- Body of a plug-in motor starter drawer, 160 mm high in front; 2,200 a year.
- Datum: x from the drawer's middle, y from the frame's face, z from the shelf; drawer home.
- Shelf guides at x ±251.5. Above, the next shelf's front lip ends at z 154.5 and its ribs at z 155.
- The front panel's rear face is at y -16; pull-handle screws M5 at x ±263, z 9 and 143.
- Plugs clip into a face at y 310: poles at x -205, -145 and -85, z 84; and at x 213, z 44, 84 and 124. Their contacts push back with 150 N in all.
- A control plug, 32 x 56, clips into the right side at y 100, z 80.
- Left side: latch pivot at y 18, z 24 and earth spring at y 267, z 86, both M6. The latch's rear tab passes the side at y 246 to 248.5 and swings between z 23 and 52; a padlock locks the latch at y 23, z 135. The spring's tab, 12 wide, enters at y 246, z 70.
- An interlock blade passes the floor: 68 x 5 at (-116.5, 104.5).
- A shutter at y 342.5 to 345.5 has its lower edge at z 9. The drawer lifts it to z 31, keeps it up until 35 out, and has dropped it by 70.
- Heat must escape sideways.

One blank of 1.52 mm galvanised sheet, punched and folded, gives floor, sides, back and two front ears for the handle screws. It is 502 mm wide, so it runs with 0.5 mm at each guide, and 153.5 mm high, 1 mm under the lip and 1.5 mm under the ribs.

The contacts push the back forward, which would close its bend. A tab of each side, folded in just before the back, takes that thrust.

Both lower corners run on to y 410 as horns. Their tips start at z 8, below the fallen shutter, and the ramp reaches z 31 at y 377. Drawn out 35 mm, the ramp's top is at y 342, so the shutter is still up; at 70 mm the tips are at 340 and it has dropped.

Collars drawn from the left side give the two M6 threads more length than the sheet has. Four slots of 6 x 80 mm in each side let warm air out.

The model, in build123d:

```python
"""Starter tray. Floor, sides, back and two front ears from one blank; its back runs under the ribs of the shelf above.
A tab of each side lies before the back and takes the thrust of the contacts. Both lower corners run on as horns, which lift the shutter.
The left side carries the position latch: a window's ends are its stops, and a padlock passes a hole and the notch above it.
Here x runs from the cubicle's left side, so the drawer's middle is at x 315."""

import math
from build123d import *

PANEL_T = 1.52
DOOR_T = 1.9
PLATE_T = 3.04
UP = (0, 0, 1)
RIGHT = (1, 0, 0)
FACE = -18
DOOR_INSIDE = FACE + DOOR_T
GAP, MARGIN = 2.5, 15
FRONT_W = 600
SMALL = 160
FRONT_DROP, SHELF_LIP = 4, 8  # below the shelf's upper face
BAY_MIDDLE = MARGIN + FRONT_W / 2
TRAY_W = 502
TRAY_BACK = 310
TRAY_TAB = (30, 18)
TRAY_L, TRAY_R = BAY_MIDDLE - TRAY_W / 2, BAY_MIDDLE + TRAY_W / 2
TEST = 35
ISOLATED = 70
PULL_XS = (BAY_MIDDLE - 263, BAY_MIDDLE + 263)
PULL_SCREWS = (-67, 67)
HANDLE_X = 205
PADLOCK_HOLE = 7
BLADE_Y = 103
BLADE_SLOT = (68, -6.5)
COLLAR_H = 1.3
HORN_W, HORN_YS, HORN_TIP = 11, (377, 410), 8  # the tray's ramps that lift the shutter
SHUTTER_ZS = (31, 157)
TRAY_RUN_Y, TRAY_TIE_XS = 50, (440, 355)  # of the control wires
PLUG_Z = 84
OUT_X = 528
OUT_PITCH = 40
WING_T = 1.5
WING_GAP = 1.4
WING_BITE = 0.6
PLUG_TUBE = (18, 27)
AUX_Y = 100
AUX_Z = 80
AUX_PLUG = (32, 56)
SPRING_YS = (252, 282)
SPRING_Z = 86
SPRING_THREAD = 6
KEY_Y = 246
KEY_Z = 70
KEY_W = 12
LATCH_PIVOT = (18, 24)
LATCH_SWING = (-2.5, 1)
LATCH_HUB = 8
LATCH_W = 18
LATCH_END = 248.5
LATCH_EYE_Z = 135
LATCH_STOP_ZS = (33, 48)
MARK, MARK_Z, MARK_PITCH = (3, 16), 105, 7  # at the frame's face one slot shows test, and two show isolated
DROP_PITCH = 60
DROP_X = 170
BRIDGE_L, BRIDGE_W, BRIDGE_H = 22, 5, 4  # lanced for cable ties


def front_z(size):
    """The middle of a drawer's front, above its shelf."""
    return size / 2 - FRONT_DROP


def row(count, pitch, middle=0):
    return [middle + (k - (count - 1) / 2) * pitch for k in range(count)]


ADD, CUT = Mode.ADD, Mode.SUBTRACT
WAYS = {"X": (1, 0, 0), "Y": (0, 1, 0), "Z": (0, 0, 1)}


def plane(axis, at):
    return {"X": Plane.YZ.offset(at), "Y": Plane.XZ.offset(-at), "Z": Plane.XY.offset(at)}[axis]


def prism(sketch, axis, start, end, mode=ADD, draft=0):
    """Extrudes a sketch along an axis; with draft it narrows toward the end."""
    way = Vector(WAYS[axis]) * math.copysign(1, end - start)
    faces = [face if face.normal_at().dot(way) > 0 else -face for face in (plane(axis, start) * sketch).faces()]
    extrude(faces, amount=abs(end - start), dir=way, taper=draft, mode=mode)


def pattern(sketch, points):
    return Sketch([Pos(*point) * sketch.face() for point in points])


def circles(d, points=((0, 0),)):
    with BuildSketch() as sketch:
        Circle(d / 2)
    return pattern(sketch, points)


def rectangles(w, h, points=((0, 0),), r=0):
    with BuildSketch() as sketch:
        RectangleRounded(w, h, r) if r else Rectangle(w, h)
    return pattern(sketch, points)


def outline(points):
    with BuildSketch() as sketch:
        with BuildLine():
            Polyline(*points, close=True)
        make_face()
    return sketch.sketch


def folded(points, t, radius=None):
    """The section of a folded sheet: one face follows the points, the metal lies to their left; the inside radius is one thickness unless given."""
    radius, corners = radius or t, [Vector(*p) for p in points]
    ways = [(b - a).normalized() for a, b in zip(corners, corners[1:])]
    lefts = [Vector(-way.Y, way.X) for way in ways]
    with BuildSketch() as sketch:
        with BuildLine():
            for side in (0, t):
                last = corners[0] + lefts[0] * side
                for corner, before, after, left, next_left in zip(corners[1:], ways, ways[1:], lefts, lefts[1:]):
                    turn = math.atan2(before.cross(after).Z, before.dot(after))
                    reach = radius + t if turn > 0 else -radius
                    centre = corner - before * (reach * math.tan(turn / 2)) + left * reach
                    arc = [centre - n * (reach - side) for n in (left, (left + next_left).normalized(), next_left)]
                    if (arc[0] - last).length > 1e-6:
                        Line(last, arc[0])
                    ThreePointArc(*arc)
                    last = arc[2]
                Line(last, corners[-1] + lefts[-1] * side)
            for k in (0, -1):
                Line(corners[k], corners[k] + lefts[k] * t)
        make_face()
    return sketch.sketch


def block(xs, ys, zs, mode=ADD):
    with Locations(tuple(sum(span) / 2 for span in (xs, ys, zs))):
        Box(*(abs(b - a) for a, b in (xs, ys, zs)), mode=mode)


def about(size, middle=0):
    return middle - size / 2, middle + size / 2


def holes(d, points, axis, start, end):
    prism(circles(d, points), axis, start, end, CUT)


def tie_bridges(places, outward, t=PANEL_T):
    """Strips lanced and raised from a sheet's face, each as (point, the way the wires run)."""
    mitre = t * math.tan(math.pi / 8) / 2
    for half, drop, mode in ((BRIDGE_L / 2 + mitre, 0, ADD), (BRIDGE_L / 2 - mitre, t, CUT)):
        hump = Plane.XZ * outline([(-half, 0), (half, 0), (half - BRIDGE_H, BRIDGE_H), (BRIDGE_H - half, BRIDGE_H)]).face()
        extrude([Plane(point, along, outward).location * Pos(0, 0, -drop) * hump for point, along in places], BRIDGE_W / 2, both=True, mode=mode)


def collars(d, points, axis, face, way, t):
    """Tapped collars, drawn out of a sheet's face."""
    prism(circles(d + t, points), axis, face, face + way * COLLAR_H)
    holes(d, points, axis, face - way * t, face + way * COLLAR_H)


def blade_slots(*travels):
    return rectangles(BLADE_SLOT[0], PLATE_T + 2, [(HANDLE_X + BLADE_SLOT[1], BLADE_Y + PLATE_T / 2 - travel) for travel in travels])


def across_bay(points):
    """The mirror image of (x, y or z) points about the bay's middle, run backward."""
    return [(2 * BAY_MIDDLE - x, other) for x, other in points[::-1]]


def pull_screws(size):
    return [(x, front_z(size) + z) for x in PULL_XS for z in PULL_SCREWS]


SPRING_SCREW = (sum(SPRING_YS) / 2, SPRING_Z)


def swung(y, z, angle):
    """Where a point of the position latch lies when that has turned."""
    point = (Vector(y, z) - LATCH_PIVOT).rotate(Axis.Z, angle) + LATCH_PIVOT
    return point.X, point.Y


size = SMALL

t, top = PANEL_T, size + GAP - SHELF_LIP - 1
back, tab_face = ("Y", TRAY_BACK - t, TRAY_BACK), TRAY_BACK - t - 0.2
side_end, (narrow, wide) = tab_face - 2 * t, PLUG_TUBE
horn = [(TRAY_L, SHUTTER_ZS[0]), (TRAY_L, 0), (TRAY_L + HORN_W, 0)]
tab = [(TRAY_L + TRAY_TAB[0], tab_face), (TRAY_L, tab_face), (TRAY_L, side_end - t)]
ear = [(PULL_XS[0] - 10, DOOR_INSIDE), (TRAY_L + t, DOOR_INSIDE), (TRAY_L + t, side_end)]
eye, stops = swung(LATCH_PIVOT[0], LATCH_EYE_Z, LATCH_SWING[0]), [swung(LATCH_END, z, angle)[1] for z, angle in zip(LATCH_STOP_ZS, LATCH_SWING)]
left = (TRAY_L, TRAY_L + t)
with BuildPart() as tray:
    prism(folded([(TRAY_L, top), (TRAY_L, 0), (TRAY_R, 0), (TRAY_R, top)], t), "Y", DOOR_INSIDE + 3 * t, side_end)
    prism(folded([(TRAY_BACK - 20, 0), (TRAY_BACK, 0), (TRAY_BACK, top)], t), "X", TRAY_L + HORN_W + 5, TRAY_R - HORN_W - 5)
    for points, *span in ((ear, "Z", 2 * t, top), (tab, "Z", top - TRAY_TAB[1], top), (horn, "Y", side_end, HORN_YS[1])):
        for section in (points, across_bay(points)):
            prism(folded(section, t), *span)
    prism(outline([(HORN_YS[0], SHUTTER_ZS[0]), (HORN_YS[1], HORN_TIP), (HORN_YS[1], SHUTTER_ZS[0])]), "X", TRAY_L, TRAY_R, CUT)
    holes(5.5, pull_screws(size), "Y", DOOR_INSIDE, DOOR_INSIDE + t)
    prism(blade_slots(0), "Z", 0, t, CUT)
    for window, poles in (((narrow + 0.3, wide + 0.3), (0,)), ((narrow + 0.6, wide + 2 * (WING_GAP + WING_T - WING_BITE)), (-1, 1))):  # the middle neck locates a plug, the outer ones snap in
        prism(rectangles(*window, [(DROP_X + k * DROP_PITCH, PLUG_Z) for k in poles]), *back, CUT)
        prism(rectangles(*window[::-1], [(OUT_X, PLUG_Z + k * OUT_PITCH) for k in poles]), *back, CUT)
    prism(rectangles(*AUX_PLUG, [(AUX_Y, AUX_Z)]), "X", TRAY_R - t, TRAY_R, CUT)
    collars(SPRING_THREAD, [SPRING_SCREW, LATCH_PIVOT], "X", TRAY_L + t, 1, t)
    block(left, (KEY_Y - 0.5, KEY_Y + 2.5), about(KEY_W + 0.4, KEY_Z), CUT)
    block(left, (LATCH_END - 7, LATCH_END + 2), stops, CUT)
    holes(PADLOCK_HOLE, [eye], "X", *left)
    block(left, about(LATCH_W, eye[0]), (LATCH_EYE_Z + LATCH_HUB, top), CUT)
    prism(rectangles(*MARK, [(y, MARK_Z) for y in (TEST, *row(2, MARK_PITCH, ISOLATED))]), "X", *left, CUT)
    prism(rectangles(6, 80, [(y, AUX_Z) for y in row(4, 14, 152)]), "X", TRAY_L, TRAY_R, CUT)  # cooling slots
    tie_bridges([((x, TRAY_RUN_Y, t), RIGHT) for x in TRAY_TIE_XS], UP)

result = tray.part
```
